- Clear front of a toy's googly eye. It keeps a loose black disc in and lets it rattle about as the toy walks.
- Datum: the front of a flat white PVC backing disc, 19.5 mm across, to which the part is joined all round, without glue.
- Loose disc: 11 mm across, 0.3 thick. It should slide at least 2.5 mm from centre in every direction and never jam or escape.
- A second eye sits beside it, 19.8 mm from centre to centre.
- Children press and pick at it; no sharp edge may be left.
- 100,000 a year, for a few cents at most.

A thin clear shell with an open back is a thermoforming job: 0.35 mm PVC sheet drawn over a raised tool and trimmed round. PVC also heat-seals to a backing of the same plastic.

The rim is 19.5 mm across, flush with the backing and 0.3 mm clear of the next eye. Within it the dome is 17 mm wide inside at the foot, which leaves a sealing ring 1.25 mm wide. The 11 mm disc can then move nearly 3 mm from centre.

The dome stands 3.8 mm high outside. That leaves about 3.4 mm inside at the middle, so the disc rattles freely but is too wide to turn on edge. The wall leans in by 8° to leave the tool. The top is crowned by 0.8 mm, which makes thin sheet stiffer against a thumb than a flat would be. A 1.5 mm inside radius joins wall and top, so the sheet does not thin at a sharp corner.

The model, in CadQuery:

```python
"""Eye dome."""

from math import asin, cos, radians, sin, tan
import cadquery as cq

EYE_D = 19.5
FILM, DOME_D, DOME_HEIGHT, DOME_CROWN, DOME_R, DOME_DRAFT = 0.35, 17, 3.8, 0.8, 1.5, 8


def dome_shape(film):
    """The solid under the dome's inner face, or, with the film's thickness, under its outer face."""
    wall = DOME_HEIGHT - FILM - DOME_CROWN + film
    foot = DOME_D / 2 + film
    shoulder = foot - wall * tan(radians(DOME_DRAFT))
    top = wall + DOME_CROWN
    crown_r = (shoulder**2 + DOME_CROWN**2) / (2 * DOME_CROWN)
    half = asin(shoulder / crown_r) / 2
    return (
        cq.Workplane("XZ")
        .moveTo(0, top)
        .lineTo(0, 0)
        .lineTo(foot, 0)
        .lineTo(shoulder, wall)
        .threePointArc((crown_r * sin(half), top - crown_r * (1 - cos(half))), (0, top))
        .close()
        .revolve(360, (0, 0), (0, 1))
        .edges()
        .filter(lambda e: e.IsClosed() and e.Center().z > wall / 2)
        .fillet(DOME_R + film)
    )


outer, inner = dome_shape(FILM), dome_shape(0)
result = cq.Workplane("XY").circle(EYE_D / 2).extrude(FILM).union(outer).cut(inner)
```
